This housing holds the worm drive that tilts a subsea camera, 12 a year. Datum: the tilt axis at the camera-side face; depth runs inward, in mm.

- A 12 mm shaft comes in through a rotary seal, 22 x 5, then a bearing, 21 x 5, at depth 15 to 20.
- A wheel and clutch, 42.1 across, lie behind. A round cover with a 48 spigot and four M4 at radius 29 closes depth 60.
- The worm's axis is 26.07 below the shaft, at depth 30, running fore and aft in 16 x 5 bearings.
- Its motor's cup, 44 spigot and four M4 at radius 26, seats 50 aft.
- Inside the cup, the motor's plate, 35.6 across, seats 36 aft with two M2.5 at radius 15.1. The wires of a potentiometer in the round cover pass from the wheel's pocket to the cup through a 4 mm hole.
- The base is 65 below the axis: M6 from below at 22 ahead (depth 20) and 22 aft (depths 20 and 48).
- M6 stop screws, 24 fore and aft of the axis and 17 below, or 30 or 60 degrees further up round it, limit the camera.

Sea at 50 bar outside, air inside. The clutch slips by 7.2 N m.

Worm and wheel mesh only if their bores keep the 26.07 mm centre distance, so both are cut in one block of 6061, 86 x 101 x 60, milled, bored and hard anodised.

The wheel's pocket is 48 across with 12 mm of metal toward the front and top. At 5 MPa outside, a ring of that wall sees 2 x 5 x 36² / (36² - 24²) = 18 MPa. The worm's 16 mm bore breaks into the pocket from below, and opens to 44 for the motor's cup.

Pressure pushes the seal inward, so a wall with a 12.2 hole stands right behind it and leaves about 0.1 round the shaft. That wall also has a groove for an O-ring as a second barrier.

Six blind M6 holes in the camera-side face take the two stop screws in three settings. The cover, cup and base threads are blind too, so none of them opens a leak.

The part in CadQuery (millimetres):

```python
"""Tilt case. The origin is the brief's datum; x runs aft, y up and z inward.

The directions below are named for the vehicle. In this part UP points inward, DOWN toward the camera, STARBOARD up and PORT down.
"""

import math
import cadquery as cq

DOWN = (0, 0, -1)
AFT = (1, 0, 0)
SIDES = (-1, 1)  # fore, aft


def polar(r, angle):
    return (r * math.cos(math.radians(angle)), r * math.sin(math.radians(angle)))


PITCH = {2.5: 0.45, 3: 0.5, 4: 0.7, 5: 0.8, 6: 1, 8: 1.25, 10: 1.5, 12: 1.75, 16: 2, 20: 2.5}
PLATE = 20
DECK_Z = 505
DECK_TOP = DECK_Z + PLATE
TILT_Z = 610
YOKE_W = 24
BED_T = 20
CASE_X, CASE_T, CASE_BASE, CASE_R, WHEEL_POCKET, POCKET_FLOOR = (-36, 50), 60, DECK_TOP + BED_T - TILT_Z, 36, 48, 20
WORM_Y = -26.07
WORM_Z = 30
WORM_SHOULDER = 19
WORM_BORE = 16
MOTOR_SEAT = 36
TILT_SEAL_D, TILT_SEAL_Z, TILT_SEAT_D, TILT_HOLE, TILT_RELIEF, TILT_RELIEF_Z = 22, (1, 6), 21, 12.2, 16, 14
BARRIER_Z = 9.5
BARRIER_ROOT = 14.4
BARRIER_W = 2
CUP_SEAT = 44


def across_worm(x):
    """A workplane square to the worm, centred on its axis and facing aft."""
    return cq.Workplane("YZ", origin=(x, WORM_Y, WORM_Z))


CASE_BOLTS = cq.Workplane("XZ", origin=(0, CASE_BASE, 0)).pushPoints([(-22, 20), (22, 20), (22, 48)])
COVER_BOLTS = cq.Workplane("XY", origin=(0, 0, CASE_T)).polarArray(29, 45, 360, 4)
CUP_BOLTS = across_worm(CASE_X[1]).polarArray(26, 45, 360, 4)
PLATE_BOLTS = across_worm(MOTOR_SEAT).polarArray(15.1, -45, 360, 2)
MOTOR_WAY = polar(15, 70)
STOP_X, STOP_HEAD, STOP_STEPS, STOP_DEPTH = 24, 10, (0, 30, 60), 11.5
STOP_Y = (YOKE_W + STOP_HEAD) / 2
STOP_R, STOP_ANGLE = math.hypot(STOP_X, STOP_Y), math.degrees(math.atan2(STOP_Y, STOP_X))
STOP_POINTS = [polar(STOP_R, STOP_ANGLE - step) for step in STOP_STEPS]
STOP_HOLES = cq.Workplane(cq.Plane((0, 0, 0), AFT, DOWN)).pushPoints([(side * x, y) for x, y in STOP_POINTS for side in SIDES])


def holes(places, d, depth):
    return places.circle(d / 2).extrude(-depth)


def tapped_holes(places, d, depth):
    """Blind threads, with the pilot 2.5 pitches deeper."""
    return holes(places, d, depth).union(holes(places, d - PITCH[d], depth + 2.5 * PITCH[d]))


fore, aft = CASE_X
body = (
    cq.Workplane("XY", origin=(fore, CASE_BASE, 0))
    .box(aft - fore, CASE_R - CASE_BASE, CASE_T, centered=False)
    .edges("|Z and >X and >Y").fillet(30)
    .edges("|Z and <X and >Y").fillet(15)
)

# corners (diameter, z)
tilt_bore = [
    (0, 0),
    (TILT_SEAL_D + 2, 0),
    (TILT_SEAL_D, TILT_SEAL_Z[0]),
    (TILT_SEAL_D, TILT_SEAL_Z[1]),
    (TILT_HOLE, TILT_SEAL_Z[1]),
    (TILT_HOLE, BARRIER_Z - BARRIER_W / 2),
    (BARRIER_ROOT, BARRIER_Z - BARRIER_W / 2),
    (BARRIER_ROOT, BARRIER_Z + BARRIER_W / 2),
    (TILT_HOLE, BARRIER_Z + BARRIER_W / 2),
    (TILT_HOLE, TILT_RELIEF_Z - 0.5),
    (TILT_HOLE + 1, TILT_RELIEF_Z),
    (TILT_RELIEF, TILT_RELIEF_Z),
    (TILT_RELIEF, POCKET_FLOOR - 5),
    (TILT_SEAT_D, POCKET_FLOOR - 5),
    (TILT_SEAT_D, POCKET_FLOOR - 0.5),
    (TILT_SEAT_D + 1, POCKET_FLOOR),
    (WHEEL_POCKET, POCKET_FLOOR),
    (WHEEL_POCKET, CASE_T - 1),
    (WHEEL_POCKET + 2, CASE_T),
    (0, CASE_T),
]
body = body.cut(
    cq.Workplane("XZ")
    .polyline([(d / 2, z) for d, z in tilt_bore]).close()
    .revolve(360, (0, 0, 0), (0, 1, 0))
)

# corners (diameter, x)
floor = -WORM_SHOULDER - 5.15
worm_bore = [
    (0, floor - 2),
    (12, floor - 2),
    (12, floor),
    (WORM_BORE, floor),
    (WORM_BORE, MOTOR_SEAT - 0.5),
    (WORM_BORE + 1, MOTOR_SEAT),
    (CUP_SEAT, MOTOR_SEAT),
    (CUP_SEAT, aft - 1),
    (CUP_SEAT + 2, aft),
    (0, aft),
]
body = body.cut(
    cq.Workplane("XY", origin=(0, WORM_Y, WORM_Z))
    .polyline([(x, d / 2) for d, x in worm_bore]).close()
    .revolve(360, (0, 0, 0), (1, 0, 0))
)

result = (
    body
    .cut(holes(across_worm(MOTOR_SEAT).pushPoints([MOTOR_WAY]), 4, MOTOR_SEAT - 6))
    .cut(tapped_holes(COVER_BOLTS, 4, 9.5))
    .cut(tapped_holes(PLATE_BOLTS, 2.5, 5))
    .cut(tapped_holes(CUP_BOLTS, 4, 9.5))
    .cut(tapped_holes(CASE_BOLTS, 6, 16.5))
    .cut(tapped_holes(STOP_HOLES, 6, STOP_DEPTH))
)
```
